Two of these folding arms, 600,000 a year, each carry one rotor of a pocket quadcopter; from the hinge axis and the arm's underside, the body offers a 3.2 mm post and 4.15 mm between end faces, head-room of 4.25 mm within 5.6 mm of the axis and 7.25 mm beyond, and, opposite the rotor, a spring ridge 0.3 mm wide with 30° flanks that rests at radius 3.85 mm and must click with the arm open, folded 115° one way or 90° the other. A 6 x 15 mm motor stands 16.3 mm out with its top at 10.65 mm, needs air, goes in from below, and sends two 0.7 mm leads with a plug 1.3 mm thick up beside the post; a foot closes it from below and hooks on outboard with a bar whose underside is at 5.8 mm. The propeller above, from 12.25 mm up, carries one dot under each blade to match, and a hand may lift the rotor with 10 N.

Bending at the hinge rules this arm. It is an ABS channel, open below for the leads, 7 mm deep outside the body and 4.05 mm at the root. Just outside the flange of its 5.4 mm ring, two 0.95 mm walls carry 10 × 12.9 = 129 N mm at 25 MPa, against about 40 at yield.

The ring turns with 0.12 mm of play. Its flange, 4.1 mm in radius, has three notches 0.25 mm deep, so one moulding serves both fold directions. A 2 mm window in the root lets the plug through.

The pod is 8.3 mm across. Four crush ribs grip the motor's upper end under a lip, and four windows 3.1 mm wide cool it. They open at the top and the channel at the bottom, so the mould needs no slides. A barb outboard takes the foot's bar, and a nick in each side of the rim lets the foot be prised off. One dot on the crown marks the matching propeller.

CAD program (CadQuery, mm):

```python
"""Arm A. The hinge's axis is the z axis, the rotor lies toward +x, and the arm's underside is at z = 12.55."""

from math import radians, sqrt, tan
import cadquery as cq

ROTOR_XY = 28.5
HINGE_XY = 17
ARM_L = (ROTOR_XY - HINGE_XY) * sqrt(2)
FRONT_FOLD, REAR_FOLD = 115, 90  # into the waist, and inward behind the tail
WALL = 0.95
DRAFT = 0.6
GAP = 0.1
CRUSH = 0.1  # what each crush rib gives up to the part that it grips
SPLIT_Z = 12.5
LOBE_R = 5.5
POST_D = 3.2
HINGE_PLAY = 0.12
END_PLAY = 0.1
LEAD_IN = 0.15
RING_D, ROOT_Z = 5.4, 16.6
FLANGE_R, FLANGE_H = 4.1, 1.2
RIDGE_LAND = 0.3
DETENT_DEPTH = 0.25
DETENT_FLANK = 30
ARM_Z, BEAM_Z, BEAM_ROOF = SPLIT_Z + END_PLAY / 2, 19.6, 1.1
BEAM_ROOT, BEAM_END = 2, 3.25  # half widths on the hinge's axis and on the rotor's
STEP_R = LOBE_R + 0.25
POD_D, POD_Z, CROWN_D, CROWN_Z, CROWN_HOLE = 8.3, 23.6, 7.3, 24.3, 3.6
NICK_W, NICK_H = 1.6, 0.9
WINDOW_W, WINDOW_Z = 3.1, 19.9
MOTOR_D = 6
MOTOR_TOP = CROWN_Z - 1.1
MOTOR_RIB_L = 1.5
LATCH_W = 4.8
LATCH_SLOT = 2.6
LATCH_ROOT_Z = 13.7
LATCH_X = POD_D / 2 + 0.03
BARB_Z, BARB_H, BARB_OUT = 18.2, 1.5, 0.5
DUCT_X = 5.2
DUCT_SLOT = 1.9
LEAD_WAY = 2
HAND_DOTS, DOT_D, DOT_H = {"A": 1, "B": 2}, 0.9, 0.15  # on each pod's crown and under each blade, to pair them


def beam_half(x):
    return BEAM_ROOT + (BEAM_END - BEAM_ROOT) * x / ARM_L


def rod(d, z0, z1, at=(0, 0), draft=0.0):
    """An upright round feature, d across at z0; with draft it narrows toward z1."""
    base, up = cq.Vector(*at, z0), cq.Vector(0, 0, 1 if z1 > z0 else -1)
    h = abs(z1 - z0)
    if draft:
        return cq.Workplane(obj=cq.Solid.makeCone(d / 2, d / 2 - h * tan(radians(draft)), h, base, up))
    return cq.Workplane(obj=cq.Solid.makeCylinder(d / 2, h, base, up))


def slab(x0, x1, y0, y1, z0, z1):
    return cq.Workplane("XY").box(x1 - x0, y1 - y0, z1 - z0, centered=False).translate((x0, y0, z0))


def tapered(x0, x1, y0, y1, z0, z1, draft=DRAFT):
    """A block that has these sides at z0 and narrows toward z1."""
    lean = abs(z1 - z0) * tan(radians(draft))
    rims = [[(x0 + k, y0 + k, z), (x1 - k, y0 + k, z), (x1 - k, y1 - k, z), (x0 + k, y1 - k, z)] for k, z in ((0, z0), (lean, z1))]
    return cq.Workplane(obj=cq.Solid.makeLoft([cq.Wire.makePolygon([cq.Vector(*p) for p in rim], close=True) for rim in rims], True))


def crush_rib(x, z0, z1, lead_in):
    """A sharp rib that points along -x and stands CRUSH inside the face at x, with a ramp that goes on past z1.."""

    def rim(tip, z):
        return cq.Wire.makePolygon([cq.Vector(tip, 0, z), cq.Vector(tip + 0.4, -0.4, z), cq.Vector(tip + 0.4, 0.4, z)], close=True)

    return cq.Workplane(obj=cq.Solid.makeLoft([rim(x - CRUSH, z0), rim(x - CRUSH, z1), rim(x + 1.5 * CRUSH, z1 + lead_in)], True))


def detent_tooth(crest, height):
    """The corners of the detent's ridge, or of its notch, with the crest at that radius on -x."""
    base = RIDGE_LAND / 2 + height / tan(radians(DETENT_FLANK))
    return [(-crest - height, -base), (-crest, -RIDGE_LAND / 2), (-crest, RIDGE_LAND / 2), (-crest - height, base)]


def beam_plan(x0, x1, z, inset=0.0):
    return (
        cq.Workplane("XY", origin=(0, 0, z))
        .polyline([(x0, inset - beam_half(x0)), (x1, inset - beam_half(x1)), (x1, beam_half(x1) - inset), (x0, beam_half(x0) - inset)])
        .close()
    )


def pod_windows():
    """Four windows round the motor's seat, open at the top."""
    window = tapered(2, POD_D, -WINDOW_W / 2, WINDOW_W / 2, WINDOW_Z, CROWN_Z + 1, -1)
    windows = window.rotate((0, 0, 0), (0, 0, 1), 45)
    for angle in (135, 225, 315):
        windows = windows.union(window.rotate((0, 0, 0), (0, 0, 1), angle))
    return windows.cut(rod(MOTOR_D - 0.1, MOTOR_TOP - GAP, CROWN_Z + 2)).translate((ARM_L, 0, 0))


def pod_nicks():
    """A nick in each side of the pod's rim, where the foot is prised off."""
    return slab(-NICK_W / 2, NICK_W / 2, -POD_D, POD_D, ARM_Z - 1, ARM_Z + NICK_H)


def lead_window():
    """Opens the channel through the root's deck and its step, so that the motor's plug passes it in one slanting push.."""
    return tapered(RING_D / 2 + 0.05, STEP_R + 2, -LEAD_WAY / 2, LEAD_WAY / 2, ROOT_Z - 2, BEAM_Z - BEAM_ROOF)


def latch_notch():
    return slab(1.5, POD_D, -LATCH_W / 2 - GAP, LATCH_W / 2 + GAP, ARM_Z - GAP, LATCH_ROOT_Z + GAP / 2)


def arm_room():
    """The motor's bore with four crush ribs, the notch for the foot's latch, and the leads' channel under the beam.."""
    room = rod(MOTOR_D + 0.33, ARM_Z, MOTOR_TOP, draft=DRAFT)
    rib = crush_rib(MOTOR_D / 2, MOTOR_TOP, MOTOR_TOP - MOTOR_RIB_L, -1)
    for angle in (0, 90, 180, 270):
        room = room.cut(rib.rotate((0, 0, 0), (0, 0, 1), angle))
    return (
        room.union(latch_notch())
        .union(pod_nicks())
        .translate((ARM_L, 0, 0))
        .union(lead_window())
        .union(beam_plan(RING_D / 2, STEP_R + 2, ARM_Z, WALL).extrude(ROOT_Z - WALL - ARM_Z, taper=DRAFT))
        .union(beam_plan(STEP_R + WALL, ARM_L - POD_D / 2, ARM_Z, WALL).extrude(BEAM_Z - BEAM_ROOF - ARM_Z, taper=DRAFT))
        .union(tapered(ARM_L - DUCT_X, ARM_L - 2, -DUCT_SLOT / 2, DUCT_SLOT / 2, ARM_Z, ROOT_Z - WALL))
    )


def arm():
    pod = (ARM_L, 0)
    body = (
        beam_plan(0, ARM_L - 1, ARM_Z)
        .extrude(BEAM_Z - ARM_Z, taper=DRAFT)
        .cut(rod(2 * STEP_R, ROOT_Z, BEAM_Z + 1))
        .union(rod(RING_D, ARM_Z, ROOT_Z, draft=DRAFT))
        .union(rod(2 * FLANGE_R, ARM_Z, ARM_Z + FLANGE_H))
    )
    # pod with its crown, and the barb for the foot's latch
    tube = rod(POD_D, ARM_Z, POD_Z, pod, DRAFT).edges(">Z").fillet(0.25)
    tube = tube.union(rod(CROWN_D, POD_Z, CROWN_Z, pod, 5)).edges(">Z").fillet(0.3)
    barb = (
        cq.Workplane("XZ", origin=(ARM_L + LATCH_X, 0, BARB_Z))
        .polyline([(-0.7, 0), (-0.7, -BARB_H), (-0.1, -BARB_H), (BARB_OUT, -0.4), (BARB_OUT, 0)])
        .close()
        .extrude(LATCH_SLOT / 2 - 0.2, both=True)
    )
    body = body.union(tube).union(barb)
    body = body.cut(arm_room()).cut(pod_windows()).cut(rod(CROWN_HOLE, MOTOR_TOP, CROWN_Z, pod))
    # hinge bore with its lead-in, and a detent notch for open and for each fold
    body = body.cut(rod(POST_D + HINGE_PLAY, ROOT_Z, ARM_Z, draft=DRAFT))
    body = body.cut(rod(POST_D + HINGE_PLAY + 2 * LEAD_IN, ROOT_Z, ROOT_Z - 0.3, draft=45))
    notch = (
        cq.Workplane("XY", origin=(0, 0, ARM_Z))
        .polyline(detent_tooth(FLANGE_R - DETENT_DEPTH, 1))
        .close()
        .extrude(FLANGE_H)
    )
    for fold in (0, FRONT_FOLD, -REAR_FOLD):
        body = body.cut(notch.rotate((0, 0, 0), (0, 0, 1), -fold))
    return body


def crown_dots(hand):
    r = (CROWN_D + CROWN_HOLE) / 4 - 0.1
    return [rod(DOT_D, CROWN_Z, CROWN_Z + DOT_H, (ARM_L + side * r, 0), 30) for side in (-1, 1)[: HAND_DOTS[hand]]]


def make_arm_a():
    part = arm()
    for dot in crown_dots("A"):
        part = part.union(dot)
    return part


result = make_arm_a()
```
